Design the piece that carries an air piston's force to two gripper fingers. Origin midway between the two rollers, X toward the fingers.

- Rollers 7 mm in diameter and 6.2 long turn on 3.5 x 11.8 mm needles at Y = 12.5 and -12.5.
- Each finger's root, 5.4 mm thick, enters round its roller. Its rim comes to 5.5 mm from the axis. The rest of the finger is 12 mm wide. As it swings, this part comes to 4.2 mm from the needle's centre line, and its corner at the rim comes back to about X = 1.6, 6.4 mm from the axis.
- A guide slot 12.1 mm wide stops rotation. Over the stroke, walls come to 8.1 mm behind the needles and 7.6 mm ahead.
- Rearward, the piece runs through a U-cup seal and a sintered bush of 10 mm bore. It ends at X = -52.6 against the piston, held by an M6 screw that reaches 10.5 mm in.
- Loads: 295 N push. When gripping with parallel fingers, each needle takes 124 N forward and 404 N toward the axis.
- 6,000 a year, greased once.

Rod and crosshead are one piece, so no joint between them can work loose. Investment casting in 420 stainless forms the wide head on its thin rod with little to cut away. The rod is then turned, the forks milled, and the whole hardened and ground.

The head is 11.8 mm thick and slides with 0.15 mm a side in the guide slot. Each fork gap is 6.4 mm, which holds the roller with 0.2 mm of float. The gap's floor is a 20 mm arc that comes to 4.7 mm from the axis, inside the finger's rim at 5.5.

Under the grip, the cheeks are most stressed near that floor: about 2,600 N mm on 32 mm³, with 404 N of compression on 32 mm², or 95 MPa. If parallel fingers are blocked when the 295 N push should open them, each needle takes 148 N rearward and 482 N outward, and this rises to about 110 MPa. The needles are a light press in their holes, 0.012 mm tight. That stresses the eyes more than any load does, to about 420 MPa at the hole; hardened 420 yields only above 1,000 MPa.

The rod is 9.96 mm in diameter. A 20-degree ramp at its end opens the seal's lip, and a 9.4 mm neck behind the head lets the grinding wheel run out. The M6 thread is 13 mm deep.

CAD program (FreeCAD, mm):

```python
"""Joint. A station is a distance from the gripper's rear face, toward the fingers."""

import FreeCAD as App
import Part
from FreeCAD import Vector
from math import acos, atan2, cos, degrees, radians, sin, tan

PITCH = {4: 0.7, 5: 0.8, 6: 1.0}
LEAD_IN = 0.3
DRILL_POINT = 140
PISTON_HOME = 10.5  # station of the piston's rear face, fully closed
BOLT_THREAD = 6
ROD_SOCKET_FLOOR = 12.5
ROD_D, ROD_PLAY = 10, 0.04
PIVOT_STATION, PIVOT_Y = 86, 22.5
CAM_OFFSET = 10  # from a pivot to the line on which its roller runs
GRIP_LEAD = 9  # the rollers stand so far behind the pivots when the fingers are parallel
OVERTRAVEL = 1.4  # piston travel from there to the closed stop
NEEDLE_D = 3.5
NEEDLE_PRESS = 0.012
NEEDLE_Y = PIVOT_Y - CAM_OFFSET
HEAD_THICK, HEAD_EYE_R, HEAD_R = 11.8, 3.6, 1
HEAD_BACK, HEAD_ROOT_Y, HEAD_NOSE, HEAD_NOSE_Y = 7, 6, 1.5, 4
FORK_GAP, FORK_FLOOR_R, FORK_FLOOR_X, FORK_FLOOR_Y = 6.4, 20, -3, 4.7
NECK_D, NECK_LENGTH = 9.4, 2
ROD_RAMP, ROD_RAMP_LENGTH = 20, 1.2
ROD_THREAD_DEPTH = 13
PISTON_STATION = PISTON_HOME + OVERTRAVEL
NEEDLE_STATION = PIVOT_STATION - GRIP_LEAD
ROD_REACH = NEEDLE_STATION - PISTON_STATION - ROD_SOCKET_FLOOR  # from the needles to the rod's end
SIDES = (1, -1)


def polar(radius, angle):
    return Vector(radius * cos(radians(angle)), radius * sin(radians(angle)), 0)


def core_d(thread):
    return thread - PITCH[thread]


def core_depth(thread, depth):
    """A blind hole is drilled three pitches deeper than its thread."""
    return depth + 3 * PITCH[thread]


def point_length(diameter):
    return diameter / 2 / tan(radians(DRILL_POINT / 2))


def chamfered_hole(diameter, depth, start, direction):
    hole = Part.makeCylinder(diameter / 2, depth, start, direction)
    return hole.fuse(Part.makeCone(diameter / 2 + LEAD_IN, diameter / 2, LEAD_IN, start, direction))


def tapped_hole(thread, depth, start, direction):
    """A blind thread with its lead-in, core hole and drill point."""
    core_r, core_end = core_d(thread) / 2, start + direction * core_depth(thread, depth)
    return chamfered_hole(thread, depth, start, direction).multiFuse([
        Part.makeCylinder(core_r, core_depth(thread, depth), start, direction),
        Part.makeCone(core_r, 0, point_length(core_d(thread)), core_end, direction)])


def crosshead():
    """The joint's crosshead, with the needles on X = 0."""
    halves = []
    for side in SIDES:
        eye = Vector(0, side * NEEDLE_Y, 0)
        root, nose = Vector(-HEAD_BACK, side * HEAD_ROOT_Y, 0), Vector(-HEAD_NOSE, side * HEAD_NOSE_Y, 0)
        touch = [eye + polar(HEAD_EYE_R, degrees(atan2((p - eye).y, (p - eye).x) + way * side * acos(HEAD_EYE_R / (p - eye).Length)))
                 for p, way in ((root, -1), (nose, 1))]
        lines = Part.makePolygon([touch[1], nose, Vector(-HEAD_NOSE, 0, 0), Vector(-HEAD_BACK, 0, 0), root, touch[0]])
        arc = Part.Arc(touch[0], eye + Vector(0, side * HEAD_EYE_R, 0), touch[1]).toShape()
        outline = Part.Face(Part.Wire(lines.Edges + [arc]))
        outline.translate(Vector(0, 0, -HEAD_THICK / 2))
        halves.append(outline.extrude(Vector(0, 0, HEAD_THICK)))
    head = halves[0].fuse(halves[1]).removeSplitter()
    corners = [e for e in head.Edges
               if e.BoundBox.ZLength > HEAD_THICK / 2 and 1 < abs(e.CenterOfMass.y) < HEAD_ROOT_Y + 0.01]
    return head.makeFillet(HEAD_R, corners)


rod_r, end = (ROD_D - ROD_PLAY) / 2, -ROD_REACH
joint = crosshead()

# a fork each side takes a roller and a finger's tongue
for s in SIDES:
    joint = joint.cut(Part.makeCylinder(
        FORK_FLOOR_R, FORK_GAP, Vector(FORK_FLOOR_X, s * (FORK_FLOOR_Y + FORK_FLOOR_R), -FORK_GAP / 2)))

# rod, with a ramp for the seal and a relief for the grinding wheel
profile = [
    (end, 0), (-HEAD_BACK, 0), (-HEAD_BACK, NECK_D / 2), (-HEAD_BACK - NECK_LENGTH, NECK_D / 2),
    (-HEAD_BACK - NECK_LENGTH, rod_r), (end + ROD_RAMP_LENGTH, rod_r),
    (end, rod_r - ROD_RAMP_LENGTH * tan(radians(ROD_RAMP))), (end, 0)]
rod = Part.Face(Part.makePolygon([Vector(x, y, 0) for x, y in profile]))
joint = joint.fuse(rod.revolve(Vector(0, 0, 0), Vector(1, 0, 0), 360)).removeSplitter()

joint = joint.cut(tapped_hole(BOLT_THREAD, ROD_THREAD_DEPTH, Vector(end, 0, 0), Vector(1, 0, 0)))
for y in SIDES:
    for s in SIDES:
        joint = joint.cut(chamfered_hole(
            NEEDLE_D - NEEDLE_PRESS, HEAD_THICK / 2, Vector(0, y * NEEDLE_Y, s * HEAD_THICK / 2), Vector(0, 0, -s)))

result = joint.removeSplitter()
Part.show(result)
```
